An upright electric actuator raises a cleaning tool under a robot. Two of these parts hold it, one on each side, on top of the chassis; with two actuators per robot, 4,000 are needed a year.

Datum: the actuator's axis at the chassis' top face. x runs along the robot, y to the side.
- The actuator is 37 mm wide in y. Each side has two M5 threads at x = ±9, z = 78.
- The chassis has M5 threads at x = ±13, y = 34.5.
- Above z = 58 the part passes through an opening that ends at y = 28 and x = -28. It may reach z = 90.
- Below that, it is free out to y = 45. There, beside one of the actuators, the chassis has a 50 mm hole for a suction hose, which itself begins at y = 52.
- The actuator pushes or pulls with up to 400 N, shared by the pair.
- Indoors, damp air.

One piece should serve both sides.

Two screw faces at right angles call for an angle: a web against the actuator and a foot on the chassis. It is cut from 3 mm S235, folded once and zinc plated.

The web's inner face lies at y = 18.5, flush with the actuator. The foot turns outward and ends at y = 44.5. Only the web, and the screw heads on it, pass through the opening above. The web stops at z = 87.

Each piece takes 200 N. Pulled upward, the foot bends over the 14.5 mm between web and screws: 2.9 Nm on the 31 mm that the two holes leave of its width, or 62 MPa. That leaves a factor of 3.8 on yield.

The shape is symmetrical in x, so the same piece, turned half round, fits the other side. It tapers from 42 to 34 mm toward the top, where only the two actuator screws need metal. All four holes are 5.5 mm, which leaves room to align the actuator.

CAD program (OpenSCAD, mm):

```openscad
// Lift cheek.

$fn = 96;

THICK = 3;
CHASSIS_TOP = 162;
LIFT_TOP_Z = 240;
LIFT_GAP = 37;
FAR = 900;
CLEAR = 5.5;  // ISO 273 clearance hole for M5
eps = 0.01;

LIFT_FEET = [for (x = [-13, 13]) [x, LIFT_GAP / 2 + 16]];
LIFT_EARS = [-9, 9];

ear = LIFT_TOP_Z - CHASSIS_TOP;
top = ear + 9;
width = 42;
corner = 6;

function arc(centre, r, from, to, steps = 24) =
    [for (i = [0:steps])
        let (a = from + (to - from) * i / steps)
        centre + r * [cos(a), sin(a)]];

// The section of the bent sheet, drawn in y, z; the inside radius is THICK.
module folded() {
    face = LIFT_GAP / 2;
    bend = [face + 2 * THICK, 2 * THICK];
    polygon(concat(
        [[face, top]],
        arc(bend, 2 * THICK, 180, 270),
        [[face + 26, 0], [face + 26, THICK]],
        arc(bend, THICK, 270, 180),
        [[face + THICK, top]]
    ));
}

// The tapered front view, drawn in x, z, with rounded top corners.
module outline() {
    angle = 90 + atan(4 / (top - 24));
    x = 17 - corner / tan(angle / 2);
    hull() {
        translate([-width / 2, -1]) square([width, 25]);
        for (side = [-1, 1])
            translate([side * x, top - corner]) circle(corner);
    }
}

difference() {
    intersection() {
        rotate([90, 0, 90])
            linear_extrude(width, center = true) folded();
        translate([0, FAR, 0])
            rotate([90, 0, 0])
                linear_extrude(FAR) outline();
    }

    for (x = LIFT_EARS)
        translate([x, 0, ear])
            rotate([-90, 0, 0]) cylinder(d = CLEAR, h = FAR);

    for (p = LIFT_FEET)
        translate([p[0], p[1], -eps])
            cylinder(d = CLEAR, h = THICK + 2 * eps);
}
```
